Design the front closure of a cargo drone's pod, 150 a year. It is bonded round a 4 mm plywood ring that stands on the front face of the nose bulkhead. There the pod is about 196 mm wide and reaches 66 mm above and 150 mm below its parting line, and the surface must run on without a crease. The nose carries a pitot tube with a 6 mm shank at its foremost point, and a kill-plug socket with a body 19.8 mm across and 20 mm deep that a hand reaches from above and ahead. It admits cooling air through at least 500 mm², towards a filter opening 120 mm wide and 90 mm high, centred 62 mm below the parting. It flies at 25 m/s in rain, and water that enters must leave by itself.

Wind pressure at 25 m/s is only 383 Pa, about 14 N over the whole front, so a thin shell will do. I form it from ASA over one buck and allow for a 1.5 mm wall. ASA stands sun and rain, and the buck is a cheap tool for this number.

The sections shrink steadily forwards like an ellipsoid, so the shell lifts off its buck. The pod is deeper below the parting than above it, so the tip drops 35 mm and lies near the middle of the section. The nose ends about 147 mm ahead of the bulkhead.

All openings are drilled afterwards in a jig: 6.3 mm for the pitot, 20 mm for the socket on the upper slope, and two 20 mm air inlets 95 mm below the parting, 628 mm² together. A 4 mm drain sits low, 7 mm ahead of the bulkhead, where it clears the plywood ring by 1 mm. The floor falls all the way back to that ring: behind a hole 18 mm ahead of the bulkhead it would drop another 2.4 mm, and water would stand that deep against the wood. Behind this one it drops only 0.2 mm.

CAD program (CadQuery, mm):

```python
"""Nose. x to the right, y forward, z up from the pod's parting line; the bulkhead's front face is y = 512."""

import math
import cadquery as cq

bond = 0.15
thick_ply = 4
pod_end = (98, 66, 150, 2.6, 3.2)  # half width, top, bottom, fullness of the top and of the bottom
pod_wall = 1.5
pod_draft = 0.06  # slope at the parting
nose_length, nose_droop, nose_tapers = 150, 35, (0.12, 0.05, 0.36)
nose_y = 510
drain_d = 4
drain_y = 519  # just ahead of the plywood ring
arming_angle = 64
arming_d = 19.8
DOWN = (0, 0, -1)
AHEAD = (0, 1, 0)
RIGHT = (1, 0, 0)


def spaced(first, last, count):
    return [first + (last - first) * k / (count - 1) for k in range(count)]


def spline(point, count):
    """A smooth edge through point(t), t from 0 to 1."""
    ends = [(point(t + 0.001) - point(t - 0.001)) * 500 for t in (0, 1)]
    params = spaced(0, 1, count + 1)
    return cq.Edge.makeSpline([point(t) for t in params], tangents=ends, parameters=params, scale=False)


def drafted(half, high, z, draft):
    """The half width that leaves the parting at the draft's slope."""
    return half - draft * z * (1 - z / high)


def oval(t, side, y, half, top, bottom, full_top, full_bottom, draft=pod_draft):
    """A point of a section of the pod, from its left to its right rim."""
    high, power = (top, full_top) if side > 0 else (bottom, full_bottom)
    c, s = math.cos(math.pi * t), math.sin(math.pi * t)
    r = (abs(c) ** power + abs(s) ** power) ** (-1 / power)
    return cq.Vector(-drafted(half, high, high * r * s, draft) * r * c, y, side * high * r * s)


def drill(d, depth, at, out, lead=3):
    """A hole's tool, from lead above its seat to depth under it; out points out of the work."""
    seat = cq.Workplane(cq.Plane(origin=at, xDir=RIGHT, normal=out))
    return seat.workplane(offset=-depth).circle(d / 2).extrude(depth + lead)


half_ply = thick_ply / 2
shell_front = nose_y + half_ply


def nose_point(angle, t, side, wall=0):
    """The nose closes like an ellipsoid, leaves the pod without a crease, and droops."""
    half, top, bottom, *full = pod_end
    run, size = math.sin(math.radians(angle)), math.cos(math.radians(angle))
    sizes = [(v - wall) * size * (1 - taper * run) for v, taper in zip((half, top, bottom), nose_tapers)]
    point = oval(t, side, nose_y + (nose_length - wall) * run, *sizes, *(2 + (n - 2) * size for n in full))
    return point - cq.Vector(0, 0, nose_droop * run)


def nose_section(angle, wall):
    return cq.Wire.assembleEdges([spline(lambda t: nose_point(angle, t, side, wall), 16) for side in (1, -1)])


nose_angles = spaced(-6, 84, 16)
nose_run = math.sin(math.radians(nose_angles[-1]))
PITOT = (0, nose_y + nose_length * nose_run, -nose_droop * nose_run)
inlet_d, air_inlets = 20, [(x, nose_y + nose_length, -95) for x in (28, -28)]
NOSE_DRAIN = (0, drain_y, -pod_end[2] - 6)
ARMING = nose_point(arming_angle, 0.5, 1)
arming_out = cq.Vector(RIGHT).cross(nose_point(arming_angle + 1, 0.5, 1) - nose_point(arming_angle - 1, 0.5, 1))


def nose_body(wall):
    return cq.Workplane(obj=cq.Solid.makeLoft([nose_section(a, wall) for a in nose_angles]))


back, front = shell_front + bond, nose_y + nose_length + 1
length = cq.Workplane("XY", origin=(0, (back + front) / 2, 0)).box(1000, front - back, 1000)

part = nose_body(0).cut(nose_body(pod_wall)).intersect(length)
part = part.cut(drill(6.3, 5, PITOT, AHEAD))
for inlet in air_inlets:
    part = part.cut(drill(inlet_d, nose_length - 20, inlet, AHEAD))
part = part.cut(drill(drain_d, 16, NOSE_DRAIN, DOWN))
part = part.cut(drill(arming_d + 0.2, 6, ARMING, arming_out))

result = part
```
